Design the housing where a robot's cabinet cables enter its base.

- Datum: the centre of the cable passage in the base's flat rear face, seen from behind; x right, y up.
- The passage is 194 × 88 mm. Four M6 threads lie at (±106, ±39) and an M4 earth thread at (−106, 0).
- At the back, a removable plate of 276 × 138 mm, centred at (0, 12), carries the sockets. Its four M5 screws lie on 260 × 122 mm. The sockets reach 9 mm in behind it.
- A 130 × 42 mm battery board goes inside on 10 mm standoffs, with M3 screws on 118 × 30 mm.
- The cables need slack to swing the plate open.
- Room: the stand lies 67 mm below the datum, and turning parts pass 108 mm above it. A stop post that turns with the arm passes 6 mm in front of the base's rear face; its lower end is 63 mm above the datum.
- Plugs and cables pull with up to 200 N.
- Spatter and dust must stay out.
- 800 a year.

A five-sided box with screw columns and a cable opening is one sand casting in A356; folded sheet would need welded corners and added nuts. Only the two joint faces, the screw seats and the holes are machined.

The box is 278 × 140 mm and 83 mm deep, which leaves 75 mm inside for the sockets, the board and the cables' slack. The sides taper by 1° toward the base, so their walls go from 6 mm at the plate to about 4.6 mm.

Corner columns take the plate's M5 threads, 11 mm deep, without breaking into the room. The back wall is 8 mm thick and spot-faced to 6.5 mm under the M6 heads. The earth screw gets a faced Ø40 pad for bare contact.

The board hangs from the roof, 45 mm behind the base's face and 50 mm right of centre, clear of the cable passage.

CAD program (build123d, mm):

```python
"""Connector box. x points to the rear, y right and z up, from the robot's upright turning axis at the underside of its base;
the brief's datum lies at (207, 0, 68)."""

from functools import cache
from typing import NamedTuple
from build123d import *

DRAFT = 1.2  # on cast walls, degrees, unless a call gives its own angle; this box's sides have 1
STOCK = 3  # on cast faces that are machined
BLEND = 3  # where cast walls meet
LEAD_IN = 0.5  # chamfer on seats
COARSE = {3: 0.5, 4: 0.7, 5: 0.8, 6: 1, 8: 1.25, 10: 1.5, 12: 1.75, 16: 2}
CLEARANCE = {3: 3.4, 4: 4.5, 5: 5.5, 6: 6.6, 8: 9, 10: 11, 16: 18}
NECK_X = 207
NECK_W = 236
PASSAGE_W, PASSAGE_H, PASSAGE_Z = 194, 88, 68
BOX_L, BOX_W, BOX_H, BOX_Z, BOX_WALL, BOX_BACK = 83, 278, 140, 80, 5, 8
BOX_SEAT = 6.5  # the back wall under its screws
BOX_BOSS = 9  # the plate's screws from the edges
EARTH_Y = -106
BOARD_X = 252
BOARD_Y = 50
BOARD_HOLES = (30, 118)
BOX_END, BOX_TOP = NECK_X + BOX_L, BOX_Z + BOX_H / 2
UP = (0, 0, 1)
RIGHT = (0, 1, 0)
REAR = (1, 0, 0)
FRONT = (-1, 0, 0)
CENTRE = [(0, 0)]


def on(way, x=0, y=0, z=0, across=None):
    """The plane through a point that looks that way; its x is +X, or +Y if it looks along X."""
    return Plane(origin=(x, y, z), x_dir=across or (RIGHT if abs(way[0]) == 1 else REAR), z_dir=way)


def corners_of(width, height, x=0, y=0):
    return [(x + i * width / 2, y + k * height / 2) for i, k in ((1, 1), (-1, 1), (-1, -1), (1, -1))]


def outline(points):
    """A closed sketch through corners (x, y) or (x, y, radius)."""
    with BuildSketch() as sketch:
        Polygon(*[p[:2] for p in points], align=None)
        for p in points:
            if len(p) > 2:
                fillet(sketch.vertices().sort_by_distance((*p[:2], 0))[0], p[2])
    return sketch.sketch


def oblong(x0, x1, y0, y1, radius=0):
    return outline([(*p, radius) if radius else p for p in ((x0, y0), (x1, y0), (x1, y1), (x0, y1))])


def discs(d, points=CENTRE):
    with BuildSketch() as sketch:
        with Locations(*points):
            Circle(d / 2)
    return sketch.sketch


def prism(shape, plane, low, high, mode=Mode.ADD):
    """Extrudes a sketch between two heights over a plane."""
    return extrude(plane.offset(low) * shape, amount=high - low, dir=plane.z_dir, mode=mode)


def rods(d, plane, low, high, points=CENTRE, mode=Mode.ADD):
    return prism(discs(d, points), plane, low, high, mode)


def bores(d, plane, low, high, points=CENTRE):
    return rods(d, plane, low, high, points, Mode.SUBTRACT)


def turned(profile, plane=Plane.XY, mode=Mode.ADD):
    """Revolves corners (r, z) or (r, z, radius) about the plane's normal."""
    upright = Plane(origin=plane.origin, x_dir=plane.x_dir, z_dir=-plane.y_dir)
    return revolve(upright * outline(profile), Axis(plane.origin, plane.z_dir), mode=mode)


def drafted(shape, plane, *heights, edge=0, angle=DRAFT, mode=Mode.ADD):
    """Extrudes a sketch with draft from its plane, up or down to each height, and rounds the far edge."""
    for height in heights:
        with BuildPart() as block:
            extrude(shape, amount=abs(height), dir=UP, taper=angle)
            if edge:
                fillet(block.faces().sort_by(Axis.Z)[-1].edges(), edge)
        add(plane * (block.part if height > 0 else block.part.mirror(Plane.XY)), mode=mode)


class Flat(NamedTuple):
    """A face: the stock over the plane is taken off within the area."""
    plane: Plane
    area: Sketch
    stock: float = 6

    def cut(self):
        prism(self.area, self.plane, 0, self.stock, Mode.SUBTRACT)


class Seat(NamedTuple):
    """A round recess; one that centres something is H7 and has a lead-in."""
    plane: Plane
    d: float
    depth: float
    fit: bool = True

    def cut(self):
        r, c = self.d / 2, LEAD_IN
        mouth = [(r, -c), (r + c, 0)] if self.fit else [(r, 0)]
        turned([(0, -self.depth), (r, -self.depth), *mouth, (0, 0)], self.plane, Mode.SUBTRACT)


class Holes(NamedTuple):
    """Drilled holes; kind is "drilled", "reamed", or "flat" for a spot face or counterbore."""
    plane: Plane
    points: list
    d: float
    depth: float
    kind: str = "drilled"

    def cut(self):
        bores(self.d, self.plane, -self.depth, 0, self.points)
        if self.kind == "reamed":
            bores(round(self.d - 0.2, 1), self.plane, -self.depth - 1, 0, self.points)


class Taps(NamedTuple):
    plane: Plane
    points: list
    m: int
    depth: float
    fine: float = 0
    pointed: bool = False  # the drill's point is drawn where it breaks out sideways

    @property
    def pitch(self):
        return self.fine or COARSE[self.m]

    @property
    def core(self):
        return round(self.m - self.pitch + 0.01, 1)

    @property
    def drilled(self):
        return self.depth + 2 * self.pitch

    def cut(self):
        bores(self.m, self.plane, -self.depth, 0, self.points)
        bores(self.core, self.plane, -self.drilled, 0, self.points)
        if self.pointed:
            turned([(0, -self.drilled), (self.core / 2, -self.drilled), (0, -self.drilled - 0.3 * self.core)], self.plane, Mode.SUBTRACT)


def machine(features):
    for feature in features.values():
        feature.cut()


NECK_SCREWS = corners_of(NECK_W - 24, PASSAGE_H - 10)
BOX_SCREWS = corners_of(BOX_W - 2 * BOX_BOSS, BOX_H - 2 * BOX_BOSS)
BOARD_SCREWS = corners_of(*BOARD_HOLES)
BOX_FACE = oblong(-BOX_W, BOX_W, -BOX_H, BOX_H)
BOX_CUTS = {
    "Neck face": Flat(on(FRONT, NECK_X, 0, BOX_Z), BOX_FACE),
    "Plate face": Flat(on(REAR, BOX_END, 0, BOX_Z), BOX_FACE),
    "Neck screw seats": Holes(on(REAR, NECK_X + BOX_SEAT + 3, 0, PASSAGE_Z), NECK_SCREWS, 11, 3, "flat"),
    "Neck screws": Holes(on(REAR, NECK_X + BOX_SEAT, 0, PASSAGE_Z), NECK_SCREWS, CLEARANCE[6], BOX_BACK + 1),
    "Earth pad": Seat(on(REAR, NECK_X + BOX_SEAT + 3, EARTH_Y, PASSAGE_Z), 40, 3, False),
    "Earth screw": Holes(on(REAR, NECK_X + BOX_SEAT, EARTH_Y, PASSAGE_Z), CENTRE, CLEARANCE[4], BOX_BACK + 1),
    "Plate screws": Taps(on(REAR, BOX_END, 0, BOX_Z), BOX_SCREWS, 5, 11),
    "Board screw seats": Holes(on(UP, BOARD_X, BOARD_Y, BOX_TOP + 1), BOARD_SCREWS, 7, 3, "flat"),
    "Board screws": Holes(on(UP, BOARD_X, BOARD_Y, BOX_TOP - 2), BOARD_SCREWS, CLEARANCE[3], BOX_WALL + 1),
}


@cache
def box_outside():
    with BuildPart() as box:
        drafted(oblong(-BOX_W / 2, BOX_W / 2, -BOX_H / 2, BOX_H / 2, 6), on(REAR, BOX_END + STOCK, 0, BOX_Z), -BOX_L - 2 * STOCK, angle=1)
    return box.part


def box_room():
    w, h = BOX_W / 2 - BOX_WALL - 1, BOX_H / 2 - BOX_WALL - 1
    with BuildSketch() as room:
        add(oblong(-w, w, -h, h))
        with Locations(*corners_of(2 * w, 2 * h)):  # columns for the plate's screws
            RectangleRounded(18, 18, 5, mode=Mode.SUBTRACT)
        fillet(room.vertices().filter_by(lambda v: abs(v.X) > w - 0.1 or abs(v.Y) > h - 0.1), BLEND)
    return room.sketch


@cache
def box_rooms():
    with BuildPart() as rooms:
        prism(box_room(), on(REAR, z=BOX_Z), NECK_X + BOX_BACK, BOX_END + 8)
        fillet(rooms.faces().sort_by(Axis.X)[0].edges(), 2.5)
        prism(oblong(-PASSAGE_W / 2, PASSAGE_W / 2, -PASSAGE_H / 2, PASSAGE_H / 2, 16), on(REAR, z=PASSAGE_Z), NECK_X - 8, NECK_X + 12)
    return rooms.part


with BuildPart() as box:
    add(box_outside())
    add(box_rooms(), mode=Mode.SUBTRACT)
    machine(BOX_CUTS)

result = box.part
```
